We need the left rear foot of a small camera drone: a fixed strut from the belly to the ground. The belly is a flat plastic floor, 1.5 mm thick under the screws' heads and 2.5 mm round them; toward the tail it curves up from 5 mm behind the inner screw. Two 2 × 6 mm tapping screws come down through it from inside, 10.5 mm apart on a line that points outboard. Take the inner screw at the belly's underside as datum. The ground contact must lie about 58 mm outboard along that line and 72 mm down.

The drone weighs about 1 kg. In a rough landing one foot may take three times that, 30 N upward, with knocks from front and rear as well. It lands on grass, grit and stone, and the foot is seen from the front. We build 100,000 a year.

The strut must carry 30 N at a long offset and still look clean in front. I mould it in PA6-GF30 as a channel: smooth front with 1.5 mm rounded edges, open back, 1.6 mm walls and three diagonal ribs.

It slants outboard and then drops nearly straight to a 10.5 mm wide foot. The slanted part deepens from about 10 mm at the knee to 16 mm at the top, where the bending is greatest.

The seat ends 16 mm outboard of the inner screw. The foot levers about that edge, so the inner screw pulls with 30 × 42/17.9 ≈ 70 N. The head therefore keeps at least 1.4 mm of plastic round the two 5.6 mm deep pilot holes, with a core between them to avoid a thick lump. That core alone would leave solid blocks of about 7 × 7 × 8 and 9 × 7 × 8 mm round the holes, over four times the 1.6 mm wall, which would sink and draw voids. So both blocks are cored from behind too, 4.8 mm deep, which leaves 1.4 mm behind each pilot hole, with 1.6 mm for the seat and the walls. Outboard of the outer hole the core goes 6.2 mm deep and leaves a front wall of 1.8 mm. The thickest spot left is about 3 mm, between the inner hole and the head's inboard end. Two wedges extend the seat forward, so that it reaches 7 mm before and behind the screws and resists knocks both ways. Behind the inner screw only 5 mm of it bear, as the belly curves up there; behind the outer screw all 7 mm do. Solid wedges would be too thick as well: they are 4.4 mm wide, nearly three times the wall, and the holes keep the cores from behind away from them. So each has a 1.4 mm wide core from the seat, in front of its pilot hole, that leaves about 1.5 mm all round.

The model, in CadQuery:

```python
"""Rear post left. The origin lies on the ground, 72 mm below the inner screw's datum at the belly and 3 mm behind it; x points outboard along the screws' line, y to the rear and z up."""

import math
import cadquery as cq

COVE, RIB_COVE = 0.6, 0.4  # inside corners: up the pockets' walls and ribs; round the pockets' floors
LARGE_PILOT = 1.6
BELLY_Z = 72
POST_DEPTH = 8
POST_SCREWS, POST_TOE = [(0, -3), (10.5, -3)], -10  # its seat reaches as far before the screws as behind them
POST_OUTLINE = [(-4, 73), (-4, 64, 3), (46.5, 33, 9), (52.5, 0, 2.5), (63, 0, 2.5), (58, 38, 14), (16, 70, 2), (16, 73)]


def corners(points):
    """Each corner of a closed outline with the directions in and out and its radius."""
    spots = [cq.Vector(p[0], p[1], 0) for p in points]
    for k, p in enumerate(points):
        here = spots[k]
        yield here, (here - spots[k - 1]).normalized(), (spots[(k + 1) % len(spots)] - here).normalized(), p[2] if len(p) > 2 else 0


def inset(points, by):
    """The counterclockwise outline moved inward, its corner radii with it."""
    moved = []
    for here, a, b, r in corners(points):
        spot = here + cq.Vector(-a.y - b.y, a.x + b.x, 0) * (by / (1 + a.dot(b)))
        moved.append((spot.x, spot.y, max(r - by * math.copysign(1, a.cross(b).z), 0.2) if r else 0))
    return moved


def outline(points, z=0.0):
    """A closed wire through (x, y) or (x, y, corner radius)."""
    bends, up = [], cq.Vector(0, 0, z)
    for here, a, b, r in corners(points):
        half = a.getAngle(b) / 2
        back = r * math.tan(half)
        middle = here + (b - a).normalized() * (r / math.cos(half) - r) + up if back > 1e-6 else None
        bends.append((here - a * back + up, middle, here + b * back + up))
    edges = []
    for (start, middle, end), following in zip(bends, [*bends[1:], bends[0]]):
        if middle is not None:
            edges.append(cq.Edge.makeThreePointArc(start, middle, end))
        if (following[0] - end).Length > 1e-6:
            edges.append(cq.Edge.makeLine(end, following[0]))
    return cq.Wire.assembleEdges(edges)


def oblong(x0, x1, y0, y1, r=0):
    return [(x0, y0, r), (x1, y0, r), (x1, y1, r), (x0, y1, r)]


def prism(points, z0, z1, draft=1.0, at="XZ"):
    """The outline at z0, drawn to z1 and narrowing on the way by the draft angle."""
    drawn = inset(points, abs(z1 - z0) * math.tan(math.radians(draft)))
    solid = cq.Solid.makeLoft([outline(points, z0), outline(drawn, z1)], True)
    return cq.Workplane(obj=solid.moved(cq.Location(cq.Plane.named(at))))


def block(x0, x1, y0, y1, z0, z1):
    return cq.Workplane("XY", origin=(x0, y0, z0)).box(x1 - x0, y1 - y0, z1 - z0, centered=False)


def inside_corners(body, where=lambda middle: True):
    """The edges along which two faces meet in a sharp inside corner, chosen by where their middle lies."""
    solid = body.solids().val()

    def is_inside_corner(edge):
        middle = edge.positionAt(0.5)
        faces = edge.ancestors(solid, "Face").Faces()
        if len(faces) != 2 or not where(middle):
            return False
        a, b = (face.normalAt(middle) for face in faces)
        return math.degrees(a.getAngle(b)) > 55 and solid.isInside(middle + (a - b) * 0.01)

    return body.edges().filter(is_inside_corner)


def post_body(wall=0.0):
    return prism(inset(POST_OUTLINE, wall), -POST_DEPTH / 2 - bool(wall), POST_DEPTH / 2 - wall)


def post_head():
    """The solid end that takes the screws."""
    return prism(oblong(-10, 14, BELLY_Z - 7, 80), 5, -6)


def post_head_cores():
    """From behind: one core between the pilot holes and one behind each; past the outer hole the last goes deeper."""
    top, boss = BELLY_Z - 1.6, prism(oblong(5, 12.8, 60, 80), 5, 0.8)  # the boss keeps 1.4 behind the outer hole
    inner = prism(oblong(-2.4, 1.6, BELLY_Z - 7.3, top, 0.6), -5, 0.8)
    middle = prism(oblong(3.2, 7.3, BELLY_Z - 8, top, 0.6), -5, 2.4)
    outer = prism([(8.9, BELLY_Z - 8), (15.5, BELLY_Z - 8), (15.5, BELLY_Z - 4), (14.4, BELLY_Z - 3), (14.4, top, 0.6), (8.9, top, 0.6)], -5, 2.2)
    return [inner, middle, outer.cut(boss)]


def make_rear_post_left():
    """A cranked strut, smooth in front and ribbed behind."""
    body = post_body().intersect(block(-10, 70, -10, 10, -1, BELLY_Z))
    body = body.faces("<Y").edges("not >Z").fillet(1.5)

    pocket = post_body(1.6).cut(post_head()).intersect(block(-10, 70, -10, 10, 0, BELLY_Z - 4.5))
    for x, z in ((24, 55), (38, 45), (51, 33)):
        rib = [(x - 0.55 - 9, z - 11), (x + 0.55 - 9, z - 11), (x + 0.55 + 9, z + 11), (x - 0.55 + 9, z + 11)]
        pocket = pocket.cut(prism(rib, -6, 5, -0.5))
    body = body.cut(pocket)
    body = inside_corners(body, lambda p: p.y > 0).fillet(COVE)
    body = inside_corners(body).fillet(RIB_COVE)

    wedge = (
        cq.Workplane("YZ", origin=(-10, 0, 0))
        .polyline([(0, BELLY_Z), (POST_TOE, BELLY_Z), (POST_TOE, BELLY_Z - 2), (POST_TOE / 2 - 0.4, BELLY_Z - 6.6), (0, BELLY_Z - 7)])
        .close()
        .extrude(30)
    )
    for x, _ in POST_SCREWS:
        body = body.union(prism(oblong(x - 2.2, x + 2.2, 60, 80), 2.5, 1 - POST_TOE).intersect(wedge))
    for core in post_head_cores():
        body = body.cut(core)
    # Each wedge is cored from the seat; the raised wedge gives the core a floor 1.5 thick
    raised = wedge.translate((0, 0, 2.1))
    for x, _ in POST_SCREWS:
        body = body.cut(prism(oblong(x - 0.7, x + 0.7, -8.5, -5.5), BELLY_Z + 1, BELLY_Z - 6, at="XY").intersect(raised))
    pilots = cq.Workplane("XY", origin=(0, 0, BELLY_Z + 1)).pushPoints(POST_SCREWS).circle(LARGE_PILOT / 2).extrude(-6.6)
    return body.cut(pilots)


result = make_rear_post_left()
```
